A robot's wrist swings between two forearm cheeks; a reducer in one cheek locates it sideways, and this part holds the ball bearing that supports it in the other, without fixing it sideways again. With the cheek's outer face as datum, the cheek has a 70 H7 bore, 17 mm deep, and four M4 threads on a 78 mm circle; the bearing, 30 × 42 × 7 mm, sits on the wrist's shaft from 1 to 8 mm inside the face, and screw heads on the wrist turn 12 mm inside it. Outside, a belt cover leaves a space 89 mm across, and a 72 mm pulley spins 6 mm off the face; the bearing carries up to 800 N across its axis, and 2,000 parts are needed yearly.

The part links two round fits, so I turn it from 6061-T6. The 70 mm pilot and the 42 mm bearing seat are cut in one chucking, which keeps them on one axis. The load is light: 800 N on 42 × 7 mm is under 3 MPa.

The bearing's outer ring slides in its seat. Nothing clamps it, and a lip with a 38 mm bore stands 0.6 mm beyond it, so the reducer alone sets the wrist's place.

The pilot goes 10 mm into the cheek, which covers the whole bearing and stays 2 mm short of the turning screw heads. Outside there is little height. The flange is 3 mm thick and 87 mm across, and low button-head screws add 2.2 mm, so they pass under the pulley's rim. Four 4.5 mm holes take them.

The model, in OpenSCAD:

```openscad
/* Support housing. z runs out of the cheek along the bearing's axis; the cheek's outer face, the brief's datum, lies at z = 79. */

$fn = 192;

PLAY = 0.04;  // off the diameter of a pilot
CLEAR = 4.5;  // M4
SUPPORT_PILOT = 70;
SUPPORT_SCREWS = 78;  // pitch circle

bottom = 69;
seat = 79;
top = 82;
flange = 87;
bore = 42;
shoulder = 78.6;
mouth = 38;
edge = 0.5;  // chamfer of the standing edges
eps = 0.01;

module profile() {
    pilot_r = (SUPPORT_PILOT - PLAY) / 2;
    flange_r = flange / 2;
    bore_r = bore / 2;
    mouth_r = mouth / 2;

    polygon([
        // outside
        [pilot_r - edge, bottom], [pilot_r, bottom + edge],
        [pilot_r, seat],
        [flange_r - edge, seat], [flange_r, seat + edge],
        [flange_r, top - edge], [flange_r - edge, top],
        // inside
        [mouth_r + edge, top], [mouth_r, top - edge],
        [mouth_r, shoulder + edge], [mouth_r + edge, shoulder],
        [bore_r, shoulder],
        [bore_r, bottom + edge], [bore_r + edge, bottom]
    ]);
}

module screw_holes() {
    for (angle = [45 : 90 : 315])
        rotate([0, 0, angle])
            translate([SUPPORT_SCREWS / 2, 0, seat - 0.5])
                cylinder(d = CLEAR, h = top - seat + 0.5 + eps);
}

// the bearing's outer ring slides in it: the reducer in the other cheek locates the wrist
difference() {
    rotate_extrude() profile();
    screw_holes();
}
```
